We need the front of a floor-standing transformer cabinet, 900 mm wide and 1,000 high. Measure from the middle of its outer face.

It holds two flush doors, 376 x 906, centred 215 to either side, with 2 mm of air all round. Each weighs up to 8 kg and hangs on two surface hinges, with pins 404 out and 350 above and below the middle. The hinges' frame leaves reach 30 outward from the pin and take M6 screws 18 outside it, 36 apart. The doors shut on the lips of a 2 mm steel channel, 50 wide and 884 long, which is welded behind the post between them and stiffens it.

Behind it come the floor, two sills with outer faces 448 out, and two side rails that start 46 behind the face. The rails continue a 50 mm wide rim round the top, with inner walls 400 out. The top panel lies 32 below the rim. The transformer is lowered in through the top and comes within 67 of the front face. Indoor use, 300 a year.

One piece of 2 mm DC01 makes the face, both front corner posts and the front of the rim. It is laser cut, bent, welded into the cabinet and powder coated.

Two 380 x 910 openings give the doors their 2 mm gap and leave 45 mm borders and a 50 mm centre post. The border takes the whole hinge leaf, with the 6.6 mm screw holes 17 mm from the opening's edge. A door pulls on its upper hinge with only 8 × 9.81 × 189 / 700 = 21 N.

The sides turn back 46 mm, so their inner faces lie on the sills for welding and their edges meet the rails. The top turns back 50 mm and then down. That lip ends 39 mm below the top, 7 mm past the top panel's face, so it covers the panel's edge. It clears the transformer by 17 mm on the way in, and stops 400 mm out, where the rails take over the rim.

The model, in OpenSCAD:

```openscad
// Front frame.

$fn = 96;

SHEET = 2;
CLEAR = 6.6;  // clearance holes
WIDTH = 900;
HEIGHT = 1000;
BORDER = 45;
POST = 50;
GAP = 2;
RIM = 50;
RECESS = 32;
RETURN = RIM - 2 * SHEET;  // depth of the corner posts
OPEN_W = (WIDTH - POST) / 2 - BORDER;
OPEN_H = HEIGHT - 2 * BORDER;
DOOR_X = (POST + OPEN_W) / 2;
HINGE_HOLES = 36;
HINGE_Z = 350;
HINGE_X = WIDTH / 2 - BORDER - GAP / 2;
eps = 0.01;

function direction(a, b) = (b - a) / norm(b - a);
function left(u) = [-u[1], u[0]];

// Right-angled bend at b, on the line d to the left of the middle line.
function bend(a, b, c, r, d) =
    let (u = direction(a, b), v = direction(b, c),
         centre = b + r * (v - u),
         radius = r - d * sign(cross(u, v)),
         steps = $fn / 4)
    [for (i = [0:steps])
        let (angle = 90 * i / steps)
        centre + radius * (sin(angle) * u - cos(angle) * v)];

// One face of a bent sheet, d to the left of its middle line.
function face(points, r, d) =
    let (n = len(points) - 1)
    concat(
        [points[0] + d * left(direction(points[0], points[1]))],
        [for (i = [1:n - 1])
            each bend(points[i - 1], points[i], points[i + 1], r, d)],
        [points[n] + d * left(direction(points[n - 1], points[n]))]
    );

// Section of a sheet of thickness t, bent along this middle line.
module bent(t, points) {
    one = face(points, 1.5 * t, t / 2);
    other = face(points, 1.5 * t, -t / 2);
    polygon(concat(one, [for (i = [len(other) - 1:-1:0]) other[i]]));
}

// U section with its back on the x axis; a negative height hangs down.
module channel(t, width, height) {
    x = (width - t) / 2;
    y = height > 0 ? t / 2 : -t / 2;
    bent(t, [[-x, height], [-x, y], [x, y], [x, height]]);
}

// A face of the cabinet with its corner posts and its length of the top rim.
module frame_blank() {
    top = (HEIGHT - SHEET) / 2;
    mid = SHEET / 2;
    difference() {
        rotate([90, 0, 90])
            linear_extrude(WIDTH - 4 * SHEET, center = true)
                bent(SHEET, [[-HEIGHT / 2, -mid], [top, -mid], [top, mid - RIM],
                             [top - RECESS - 6, mid - RIM]]);
        for (x = [-1, 1] * (WIDTH - RIM) / 2)
            translate([x - RIM / 2, top - RIM, -RETURN - RIM])
                cube([RIM, 2 * RIM, RIM]);
    }
    translate([0, HEIGHT / 2 - 2 * SHEET, 0])
        rotate([90, 0, 0])
            linear_extrude(HEIGHT - 2 * SHEET)
                channel(SHEET, WIDTH, -RETURN);
}

difference() {
    frame_blank();
    translate([0, 0, -SHEET - eps])
        linear_extrude(SHEET + 2 * eps)
            for (side = [-1, 1]) {
                translate([side * DOOR_X, 0])
                    square([OPEN_W, OPEN_H], center = true);
                for (z = [-HINGE_Z, HINGE_Z], hole = [-1, 1] * HINGE_HOLES / 2)
                    translate([side * (HINGE_X + HINGE_HOLES / 2), z + hole])
                        circle(d = CLEAR);
            }
}
```
